The lifting carriage of a 1,000 kg stacker needs its central back member, 1,000 a year. Heights count from the fork tops, x from the centre line.

- Two cheeks with the guide rollers stand at x = ±190, over the full height to 470.
- Two forks, 120 wide and 45 deep, end on its rear face at x = ±150. Each carries 4.9 kN, 545 mm behind that face. Above each fork two ribs, 10 thick, at x = 115 and 185, brace a heel plate to height 300.
- A 20 mm thick cross bar, top at 160, takes the chains: 5.3 kN upward at x = ±62. Its tenons reach x = ±96. Its nuts must be reachable from behind.
- On the front: a junction box (M4 at x = 118 and 170, height 400), a height sensor's flag (M5 at x = -142 and -118, height 406), cable clips and the end of an energy chain (M4).
- Sensor leads pass forward from inside each fork. A pallet sensor sits behind x = ±150, height 18; its lead and its lock nut, 21 mm across corners, pass through from the front.

Chain nuts have to be reached from behind, so the plate is a frame round a window, 168 x 360 mm. The strips at its sides are 106 mm wide, enough for both ribs of each fork to land on solid metal.

The chains pull up, so the cross bar should press on the plate and not hang on its welds. Its tenons stand in notches of the window and bear on their roofs: 5.3 kN on 12 x 12 mm is about 37 MPa.

The plate is 12 mm S355, laser-cut, 380 mm wide and 495 mm high. It fits between the cheeks, and its lower edge is flush with the undersides of the forks.

Holes of 16 mm let the leads out of the forks, and 26 mm ones pass the pallet sensors' leads and lock nuts. Clips and energy chain have blind M4 threads, 7 mm deep, so that no screw comes out at the rear. Threads are tapped after the carriage is welded, when the plate has stopped moving.

CAD program (CadQuery, mm):

```python
"""Carriage plate, drawn flat: y is the height from the fork tops, the rear face lies on z = 0 and the front face on z = 12."""

import math
import cadquery as cq

FORK_X = 150
FORK_H = 45
HEEL_SENSOR_Z = 18
HEAVY = 20
BACK_T = 12
CHEEK_X = 190
BACK_TOP = 450
LUG_Z = 140
LUG_TENON = 96
LUG_PLAY = 0.5
WINDOW_Z, WINDOW_W, WINDOW_H = 220, 168, 360
WIRE_X = -130
WIRE_FLAG_Z = 430
FLAG_SCREW_X = 12
FLAG_SCREW_Z = -24
JUNCTION_X = 144
JUNCTION_Z = 400
JUNCTION_SCREW_X = 26
TIP_LEAD_X, ROW_CLIP_X, ROW_CLIP_Z, RISER_CLIP_X, RISER_CLIP_Z = 135, (-100, -35, 35, 100), -21, 130, (70, 190, 310)  # the sensors' leads, on the carriage plate
PAIR_D = 6
BUNDLE_D = 8
P_CLIP_LEG = 8
LOOP_X = 158
LOOP_END_Z, LOOP_END_L, LOOP_SCREW_X = 345, 20, 13
PITCH = {3: 0.5, 4: 0.7, 5: 0.8, 6: 1, 8: 1.25, 10: 1.5, 12: 1.75}  # ISO 261
SIDES = (1, -1)


def tapped(d, depth):
    """A tapped hole from z = 0 down to its drill's point; it runs on at its core size for three pitches."""
    end, r = depth + 3 * PITCH[d], (d - PITCH[d]) / 2
    return (
        cq.Workplane("XZ")
        .polyline([(0, 0), (d / 2, 0), (d / 2, -depth), (r, -depth), (r, -end), (0, -end - r / math.tan(math.radians(59)))])
        .close()
        .revolve(360, (0, 0), (0, 1))
        .val()
    )


def both(*points):
    """The points, and their images on the left."""
    return [(side * x, *rest) for side in SIDES for x, *rest in points]


def clip_reach(d):
    """From the cable in a P-clip to the clip's screw."""
    return d / 2 + P_CLIP_LEG


FORK_WAY_Z, LEAD_HOLE = -FORK_H / 2, 16  # the fork sensors' leads pass here
JUNCTION_SCREWS = [(JUNCTION_X + side * JUNCTION_SCREW_X, JUNCTION_Z) for side in SIDES]
FLAG_SCREWS = [(WIRE_X + side * FLAG_SCREW_X, WIRE_FLAG_Z + FLAG_SCREW_Z) for side in SIDES]
LOOP_SCREWS = both((LOOP_SCREW_X, LOOP_END_L / 2))  # from the mouth of an end link
CLIP_SCREWS = [(x, ROW_CLIP_Z + clip_reach(PAIR_D)) for x in ROW_CLIP_X] + [(RISER_CLIP_X - clip_reach(BUNDLE_D), z) for z in RISER_CLIP_Z]

plate = (
    cq.Workplane("XY")
    .moveTo(0, -FORK_H)
    .rect(2 * CHEEK_X, BACK_TOP + FORK_H, centered=(True, False))
    .extrude(BACK_T)
)

# the anchors' nuts and pins are reached through this window
window = (
    cq.Workplane("XY", origin=(0, WINDOW_Z, 0))
    .rect(WINDOW_W, WINDOW_H)
    .extrude(BACK_T)
    .edges("|Z")
    .fillet(25)
)
plate = plate.cut(window)

# the chain lug bears on the roofs of two notches
notches = (
    cq.Workplane("XY")
    .moveTo(0, LUG_Z - LUG_PLAY)
    .rect(2 * (LUG_TENON + LUG_PLAY), HEAVY + LUG_PLAY, centered=(True, False))
    .extrude(BACK_T)
)
plate = plate.cut(notches)

for d, places in ((LEAD_HOLE, both((TIP_LEAD_X, FORK_WAY_Z))), (26, both((FORK_X, HEEL_SENSOR_Z))), (4, JUNCTION_SCREWS), (5, FLAG_SCREWS)):
    plate = plate.cut(cq.Workplane("XY").pushPoints(places).circle(d / 2).extrude(BACK_T))

screw_hole = tapped(4, 7)
screw_holes = (
    cq.Workplane("XY", origin=(0, 0, BACK_T))
    .pushPoints(CLIP_SCREWS + [(LOOP_X + x, LOOP_END_Z + z) for x, z in LOOP_SCREWS])
    .eachpoint(lambda loc: screw_hole.moved(loc), True)
)
result = plate.cut(screw_holes)
```
